This piece joins an air cylinder's rod to the tool plate of a guided slide. The guides fix the plate's path, so the joint must absorb up to 0.2 mm of offset when it is assembled, then stay put.

In the plate is a round seat, 13.5 mm across and 4.8 mm deep; its floor is the datum. A 1/4-20 screw comes through a 6.75 mm hole there and reaches 11.9 mm past the floor. The rod's tip stands 22.8 mm from the floor, with a 5/16-24 thread 15.9 mm long that also takes a 4.8 mm lock nut. Everything slides through a 19.05 mm bore. With the slide partly out there's a 15.9 mm gap behind the plate for a spanner. Air pulls with 590 N, and a hard landing may press with an estimated 5.4 kN. 600 a year.

A spanner has to hold it, so I start from 9/16 in hexagon bar in free-cutting steel. Its corners measure 16.5 mm and clear the bore by 1.3 mm all round. It is turned and tapped from both ends, then zinc plated.

The foot is a 12.7 mm round, looser in the seat than the screw is in its hole. So the screw's clearance sets the 0.2 mm of float, and tightening locks it by friction. The foot is 6.35 mm long, which lifts the hexagon 1.6 mm clear of the plate and into the spanner gap. Its face bears on about 70 mm², so a 5.4 kN landing presses the plate at 78 MPa, on top of the screw's own clamping.

At 31.75 mm overall, it takes 9 mm of the rod's thread, a little over one diameter. The thread is 12 mm deep, but the lock nut goes on the rod first and takes 4.8 mm of its 15.9 mm thread, so at most 11.1 mm can enter. That leaves 2.1 mm for setting the rod before the lock nut is tightened. The 1/4-20 end is tapped 14 mm, and its drill runs through to the other thread.

CAD program (OpenSCAD, mm):

```openscad
// Rod coupling.

$fn = 96;

IN = 25.4;
// Threads: [d, pitch, drill]
UNC_14 = [6.35, IN / 20, 5.1];   // 1/4-20
UNF_516 = [7.94, IN / 24, 6.9];  // 5/16-24
POINT = tan(31);  // height of a 118 degree drill point for each mm of radius
MOUTH = 0.3;
LEAD = 0.5;
COUPLING_AF = 9 / 16 * IN;
COUPLING_L = 5 / 4 * IN;
COUPLING_FOOT_D = IN / 2;
COUPLING_FOOT_L = IN / 4;
COUPLING_THREAD_DEPTH = 12;
COUPLING_FACE_D = 14;
END_THREAD_DEPTH = 14;  // for the 1/4-20 screw
eps = 0.01;

function thread_d(thread) = thread[0];
function thread_pitch(thread) = thread[1];
function thread_drill(thread) = thread[2];

// Depth of the full drill under a blind thread.
function drilled_depth(thread, depth) =
    round((depth + 1.5 * thread_pitch(thread) + 0.15) * 10) / 10;

// A flat-bottomed hole, down from z = 0.
module bored(d, depth, mouth = 0) {
    rotate_extrude()
        polygon([
            [0, -depth],
            [d / 2, -depth],
            [d / 2, -mouth],
            [d / 2 + mouth + eps, eps],
            [0, eps]
        ]);
}

// A hole that ends in the drill's point.
module drilled(d, depth) {
    rotate_extrude()
        polygon([
            [0, -depth - d / 2 * POINT],
            [d / 2, -depth],
            [d / 2, eps],
            [0, eps]
        ]);
}

// A blind tapped hole.
module tapped(thread, depth) {
    bored(thread_d(thread), depth, MOUTH);
    drilled(thread_drill(thread), drilled_depth(thread, depth));
}

module hexagon(across_flats) {
    circle(r = across_flats / 2 / cos(30), $fn = 6);
}

// A round piece, from (diameter, z) points.
module turned(points) {
    rotate_extrude()
        polygon([for (p = points) [p[0] / 2, p[1]]]);
}

// The diameter round the hexagon's corners, and how far a 30 degree chamfer
// from the face diameter runs down to it.
corner = COUPLING_AF / cos(30) + 0.2;
drop = (corner - COUPLING_FACE_D) / 2 * tan(30);

module coupling() {
    difference() {
        intersection() {
            turned([
                [0, 0],
                [COUPLING_FOOT_D - 2 * LEAD, 0],
                [COUPLING_FOOT_D, LEAD],
                [COUPLING_FOOT_D, COUPLING_FOOT_L],
                [COUPLING_FACE_D, COUPLING_FOOT_L],
                [corner, COUPLING_FOOT_L + drop],
                [corner, COUPLING_L - drop],
                [COUPLING_FACE_D, COUPLING_L],
                [0, COUPLING_L]
            ]);
            translate([0, 0, -eps])
                linear_extrude(COUPLING_L + 2 * eps)
                    hexagon(COUPLING_AF);
        }
        translate([0, 0, COUPLING_L])
            tapped(UNF_516, COUPLING_THREAD_DEPTH);
        rotate([180, 0, 0]) {
            bored(thread_d(UNC_14), END_THREAD_DEPTH, MOUTH);
            bored(thread_drill(UNC_14), COUPLING_L);
        }
    }
}

coupling();
```
